The side cover of a pool robot's shell also guides one end of its lifting handle, which pulls up with 110 N and must lock at eight places, 13 mm apart. Taking the middle of the handle's travel as origin, with its slider's shoulder as the outer face, the slider has a barrel of 15 that narrows to 14.65 at its flats, 12.8 apart and 2.7 deep, and a sprung disc, 18 across and 3 thick, is drawn outward from behind and pushed in 7 to free it; the chassis offers two ears at y ±66, z 42.5, 30.5 inboard, and a boss at y 0, z -26.5, 18 inboard. End housings meet the cover at y ±75.9 and lap a finger about 7 behind each edge, the top frame ends 60.2 inboard, and a side plate begins 36 to 41.5 below; sun and chlorine act on it, and 20,000 are made yearly.

A visible cover in the sun that also bears load suits moulded ASA, 3 mm thick.

The handle's slot is about 110 x 13 mm, inside a raised rim of about 143 x 36. The slider's flats are only 7.1 long, so they press on the 3 mm lip with 110 / (7.1 x 2.7) = 5.7 MPa, which ASA bears easily.

Behind the slot runs a rail with eight round notches, about 18.5 wide and 4 deep. The disc's travel of 7 therefore clears them by 3.

Two bosses take screws from inside through the chassis' ears. The third screw sits in a well below the slot.

Slot, notches, bosses and well all point sideways, and the end edges close in by about 1 toward the outside. The piece so leaves a two-part mould without slides.

The model, in build123d:

```python
"""Flank. x runs outward from the robot's middle and z up from the pool's floor; the brief's origin lies at (192.5, 0, 177.5)."""

import math
from functools import cache
from build123d import *

ADD, CUT, KEEP = Mode.ADD, Mode.SUBTRACT, Mode.INTERSECT
X = Vector(1, 0, 0)
Z = Vector(0, 0, 1)
WALL = 3
SKIN = 2.5  # floor of the third screw's well
SEAM = 0.4
DRAFT = 0.7
FINE_DRAFT = 0.55
BOSS_D, PILOT_D, CLEAR_D = 8.5, 3.3, 4.6  # for thread-forming screws of 4.2
HULL = [
    (0, 189.0, 261.8, 88, 48, 51, 0.50, 400),
    (27, 188.7, 261.3, 88, 45, 48, 0.55, 400),
    (54, 187.8, 259.8, 89, 39, 41, 0.64, 400),
    (81, 186.0, 257.3, 91, 36, 38, 0.68, 380),
    (108, 183.0, 253.3, 94, 36, 36, 0.67, 330),
    (135, 178.6, 247.7, 100, 37, 34, 0.65, 270),
    (162, 172.3, 240.2, 108, 38, 32, 0.62, 210),
    (190, 163.3, 230.8, 119.5, 40, 30, 0.60, 150),
]
CROWN_R, BELLY_R, WAIST_Z = 1000, 1150, 174
MIDDLE_Y = 75.5
FLANK_X = 132.5
CHEEK = [(-168, 80), (168, 80), (167, 124), (155, 137), (156, 159), (144, 156), (0, 116), (-144, 156), (-156, 159), (-155, 137), (-167, 124)]
CHEEK_X = 149
PIVOT_Z = 177.5
SLOT_L, SLOT_W, SLOT_RIM_L, SLOT_RIM_W, SLOT_X = 110, 13, 144, 37, 192.5
NOTCHES, NOTCH_PITCH, LOCK_D, NOTCH_H = 8, 13, 18, 4
FLANK_SCREW_Z, FLANK_WELL_X = 151, 177
TUB_X = 162
EAR_Y = 66
EAR_Z = 220


def lean(height, angle=DRAFT):
    """How far a drafted wall leans over that height."""
    return height * math.tan(math.radians(angle))


def cone(at, way, length, d, taper=DRAFT):
    """A boss or core pin that is d across at its start and narrows by its draft."""
    place = Plane(origin=at, z_dir=way)
    return Solid.make_cone(d / 2, d / 2 - lean(length, taper), length, place) if taper else Solid.make_cylinder(d / 2, length, place)


def pilot(at, way, depth, d=PILOT_D):
    """The cored hole for a thread-forming screw, d across half way down."""
    return cone(at, way, depth, d + lean(depth, FINE_DRAFT), FINE_DRAFT)


def slab(x=(-300, 300), y=(-300, 300), z=(-100, 600)):
    return Solid.make_box(x[1] - x[0], y[1] - y[0], z[1] - z[0], Plane((x[0], y[0], z[0])))


def inset(points, by):
    """A counter-clockwise polygon with every side moved inward."""
    corners = [Vector(*p) for p in points]
    inward = [Z.cross(b - a).normalized() for a, b in zip(corners, corners[1:] + corners[:1])]
    moved = [p + (m + n) * (by / (1 + m.dot(n))) for p, m, n in zip(corners, inward[-1:] + inward, inward)]
    return [(p.X, p.Y) for p in moved]


def curves(points, degrees):
    """The control points of each curve in a closed chain of lines (degree 1) and Bezier curves."""
    ring = [*points, points[0]]
    return [ring[sum(degrees[:k]):sum(degrees[:k + 1]) + 1] for k in range(len(degrees))]


def outline(plane, points, degrees=None):
    chain = curves([plane.from_local_coords(Vector(p)) for p in points], degrees or [1] * len(points))
    return Wire([Edge.make_line(*c) if len(c) == 2 else Edge.make_bezier(*c) for c in chain])


def prism(plane, points, start, end, degrees=None):
    return Solid.extrude(Face(outline(plane.offset(start), points, degrees)), plane.z_dir * (end - start))


def mirrored(half):
    return [*half, *((-a, b) for a, b in reversed(half))]


def across(y):
    return Plane.XZ.offset(-y)


PILLOW = [2, 3, 2, 3, 2, 3, 2, 3]


def pillow(w, top, bottom, rx, rz, full, flank_r, low=(42, 30)):
    """Control points of a section of the shell: crowned top, flanks and belly, joined by four shoulders."""

    def shoulder(edge, way, radius, wide, high):
        xa = w - wide
        za = edge - way * xa**2 / (2 * radius)
        zb = za - way * high
        xb = w - (zb - WAIST_Z) ** 2 / (2 * flank_r)
        m, n = -way * xa / radius, -(zb - WAIST_Z) / flank_r
        z = (za + m * (xb - xa - n * zb)) / (1 - m * n)
        x = xb + n * (z - zb)
        return [(xa, za), (xa + full * (x - xa), za + full * (z - za)), (xb + full * (x - xb), zb + full * (z - zb)), (xb, zb)]

    upper, lower = shoulder(top, 1, CROWN_R, rx, rz), shoulder(bottom, -1, BELLY_R, *low)
    za, zb = upper[3][1], lower[3][1]
    side = [*lower, (w - (za - WAIST_Z) * (zb - WAIST_Z) / (2 * flank_r), (za + zb) / 2), *upper[::-1]]
    other = [(-x, z) for x, z in reversed(side)]
    return [other[-1], (0, 2 * bottom - lower[0][1]), *side, (0, 2 * top - upper[0][1]), *other[:-1]]


@cache
def hull(depth=0.0):
    """The smooth body that every cover of the shell is cut from, or the body that lies depth under its skin."""
    rows = [(-r[0], *r[1:]) for r in HULL[:0:-1]] + HULL
    return Solid.make_loft([outline(across(r[0]), inset(pillow(*r[1:]), depth), PILLOW) for r in rows])


def hull_row(y):
    a, b = next((a, b) for a, b in zip(HULL, HULL[1:]) if abs(y) <= b[0])
    return [u + (v - u) * (abs(y) - a[0]) / (b[0] - a[0]) for u, v in zip(a, b)]


def flank(y, z):
    """Half width of the shell."""
    return hull_row(y)[1] - (z - WAIST_Z) ** 2 / (2 * hull_row(y)[7])


def cheek_zone(grow=0.0, start=CHEEK_X):
    """Where the black side plate takes the place of the grey shell."""
    return prism(Plane.YZ, inset(CHEEK, -grow), start - grow, 260, [1, 1, 3, 2, 3, 1])


def middle_zone(grow=0.0):
    """The middle of the shell, between its two seams; they close in on the flanks for draft."""
    y = MIDDLE_Y + grow
    return prism(Plane.XY, mirrored([(FLANK_X, -y), (210, -y + 1.5), (210, y - 1.5), (FLANK_X, y)]), 60, 280)


def slot_shape(x, length, width, height, taper=0.0):
    with BuildPart() as p:
        with BuildSketch(Plane.YZ.offset(x)):
            with Locations((0, PIVOT_Z)):
                SlotOverall(length, width)
        extrude(amount=height, taper=taper)
    return p.part


back = SLOT_X - WALL
with BuildPart() as p:
    add(hull())
    add(middle_zone() & slab(x=(FLANK_X + SEAM / 2, 205)), mode=KEEP)
    add(cheek_zone(SEAM, 100), mode=CUT)
    with BuildPart(mode=ADD) as rim:
        add(slot_shape(SLOT_X - 9, SLOT_RIM_L, SLOT_RIM_W, 9, 3))
        fillet(rim.faces().sort_by(Axis.X)[-1].edges(), 1.5)
    add(hull(WALL), mode=CUT)
    add(slot_shape(back - 9, SLOT_RIM_L - 2 * WALL, SLOT_RIM_W - 2 * WALL, 9, 3), mode=CUT)
    add(slot_shape(back + 0.5, SLOT_L + 7, LOCK_D + 4, -NOTCH_H - 0.5, 1))  # notched rail behind the slot
    add([cone((back - 6, (k - (NOTCHES - 1) / 2) * NOTCH_PITCH, PIVOT_Z), X, 6, LOCK_D + 0.6, 1) for k in range(NOTCHES)], mode=CUT)
    add(slot_shape(back - 8, SLOT_L + 0.3, SLOT_W + 0.3, 12, DRAFT), mode=CUT)
    for y in (-EAR_Y, EAR_Y):  # bosses that are screwed to the chassis' ears
        add(cone((TUB_X, y, EAR_Z), X, 25, BOSS_D - 0.5, -DRAFT) & hull(1.5))
        add(pilot((TUB_X, y, EAR_Z), X, 18.5), mode=CUT)
    add(cone((FLANK_WELL_X - SKIN, 0, FLANK_SCREW_Z), X, flank(0, FLANK_SCREW_Z) - FLANK_WELL_X + 1, 13, -DRAFT))
    add([cone((FLANK_WELL_X, 0, FLANK_SCREW_Z), X, 14, 8.6, -DRAFT), cone((FLANK_WELL_X - 4, 0, FLANK_SCREW_Z), X, 5, CLEAR_D, 0)], mode=CUT)

result = p.part
```
